- Collects printed glass slides, eleven side by side, readable from above. Slides are up to 76 x 26 x 1.2 mm.
- 3,000 a year; ten are stacked on a lift with 100 mm of travel.
- Well: 84 mm wide, 289.5 mm long. The lift's table is 80 x 288 mm.
- Slides are pushed in level through one end, each moving the row on. The pusher's tongue is 35 mm wide, central, and reaches 1.7 mm below the slides and 12 mm into the tray.
- At the far end a sensor, 20 mm wide, looks in at slide height. It must see the first slide's edge at 5 mm, and no tray.
- The lift may set a tray 0.7 mm low or 1.1 mm high.
- Load: nine full trays on top, about 1.1 kg. Stacks are carried by hand and must not slip apart.

At 3,000 a year a mould is justified, and ABS is stiff enough for walls of about 2 mm. The tray is 83 x 288 mm and stacks at 10 mm, so ten fit the lift's travel. Inside, 286 mm takes eleven slides of 26 mm exactly.

The slides lie on two runners, 3 mm high and 52 mm apart. The tongue passes between them, 1.3 mm above the floor. At the open end the runners begin with a ramp 7.5 mm long, so a slide climbs on even if the tray stands high, and the side walls flare.

A notch of 26 x 14 mm through end wall and floor keeps plastic out of the sensor's sight. Four keys on the rim enter pockets under the next tray and hold the stack together. The runners are 1.4 mm thick against a 2 mm floor, which limits sink marks. Walls have 1° of draft.

The part in build123d (millimetres):

```python
"""Slide tray."""

from build123d import *

CUT = Mode.SUBTRACT
UP = (0, 0, 1)
REAR = (1, 0, 0)
LEFT = (0, 1, 0)
SLIDE_L = 76
TABLE_L = 288


def across(axis, at):
    """The sketch plane square to an axis, on which points are (y, z), (x, z) or (x, y)."""
    return {"x": Plane.YZ.offset(at), "y": Plane.XZ.offset(-at), "z": Plane.XY.offset(at)}[axis]


WAY = {"x": REAR, "y": LEFT, "z": UP}


def prism(axis, points, start, end, mode=Mode.ADD):
    """An outline, extruded along an axis. A third number at a corner is its radius."""
    with BuildSketch(across(axis, start)) as sketch:
        Polygon(*[p[:2] for p in points], align=None)
        for corner in (p for p in points if len(p) > 2 and p[2]):
            fillet(sketch.vertices().sort_by_distance((*corner[:2], 0))[0], corner[2])
    return extrude(sketch.sketch, end - start, dir=WAY[axis], mode=mode)


def drafted(x0, x1, y0, y1, z0, z1, draft, r=0, mode=Mode.ADD):
    """A block that has these sizes at z0 and narrows toward z1 by the draft."""
    with BuildSketch(Plane.XY.offset(z0)) as sketch:
        with Locations(((x0 + x1) / 2, (y0 + y1) / 2)):
            RectangleRounded(x1 - x0, y1 - y0, r) if r else Rectangle(x1 - x0, y1 - y0)
    face = sketch.sketch.face()
    return add(Solid.extrude_taper(face if z1 > z0 else -face, (0, 0, z1 - z0), draft), mode=mode)


def grid(a, b):
    return [(p, q) for p in a for q in b]


def about(centre, pitch):
    return centre - pitch / 2, centre + pitch / 2


def blend(body, radius):
    """Rounds the hollow creases in which its faces meet."""
    normals = {}
    for face in body.faces():
        for edge in face.edges():
            normals.setdefault(edge, []).append(face.normal_at(edge @ 0.5))
    sharp = {edge: (sides[0] - sides[1]).normalized() for edge, sides in normals.items() if sides[0].dot(sides[-1]) < 0.95}
    fillet([edge for edge, aside in sharp.items() if body.part.is_inside(edge @ 0.5 + aside * 0.05)], radius)


TRAY_W = 83
TRAY_PITCH = 10
TRAY_WALL = 2
RUNNER_PITCH, RUNNER_W, RUNNER_H, RUNNER_RAMP, TRAY_NOTCH = 52, 1.4, 3, 8, (26, 14)


def tray_envelope():
    """For eleven slides side by side, on two runners that rise from the floor at its mouth."""
    inner, end, top = SLIDE_L / 2 + 1.3, TABLE_L / 2, TRAY_WALL + RUNNER_H
    with BuildPart() as runners:
        for x in about(0, RUNNER_PITCH):
            drafted(*about(x, RUNNER_W), 1 - end, end, TRAY_WALL, top, 1)
        prism("x", [(end - 0.5, TRAY_WALL), (end + 1, TRAY_WALL), (end + 1, top), (end - RUNNER_RAMP, top)], -inner, inner, CUT)
    with BuildPart() as block:
        drafted(*about(0, TRAY_W), -end, end, 0, TRAY_PITCH, 1)
        drafted(-inner, inner, TRAY_WALL - end, TABLE_L, TRAY_WALL, TRAY_PITCH + 1, -1, mode=CUT)
        with BuildSketch(Plane.XY.offset(TRAY_WALL)) as mouth:  # slides come in over the open end
            Polygon((-inner + 0.5, end - 20), (inner - 0.5, end - 20), (inner + 1.1, end + 2), (-inner - 1.1, end + 2), align=None)
        extrude(mouth.sketch, TRAY_PITCH, taper=-1, mode=CUT)
        blend(block, TRAY_WALL / 4)
        add(runners.part)
        drafted(*about(0, TRAY_NOTCH[0]), -end - 5, TRAY_NOTCH[1] - end, 0, TRAY_PITCH + 1, -1, 3, CUT)  # for the sensor
        for x, y in grid(about(0, TRAY_W - 2.2), about(0, 220)):
            drafted(x - 0.6, x + 0.6, y - 8, y + 8, TRAY_PITCH - 0.5, TRAY_PITCH + 1.2, 2)  # keys for the tray above
    return block.part


def tray_room():
    with BuildPart() as room:
        for x, y in grid(about(0, TRAY_W - 1), about(0, 220)):
            drafted(x - 1.4, x + 1.4, y - 8.3, y + 8.3, -1, 1.4, 2)
    return room.part


with BuildPart() as tray:
    add(tray_envelope())
    add(tray_room(), mode=CUT)

result = tray.part
```
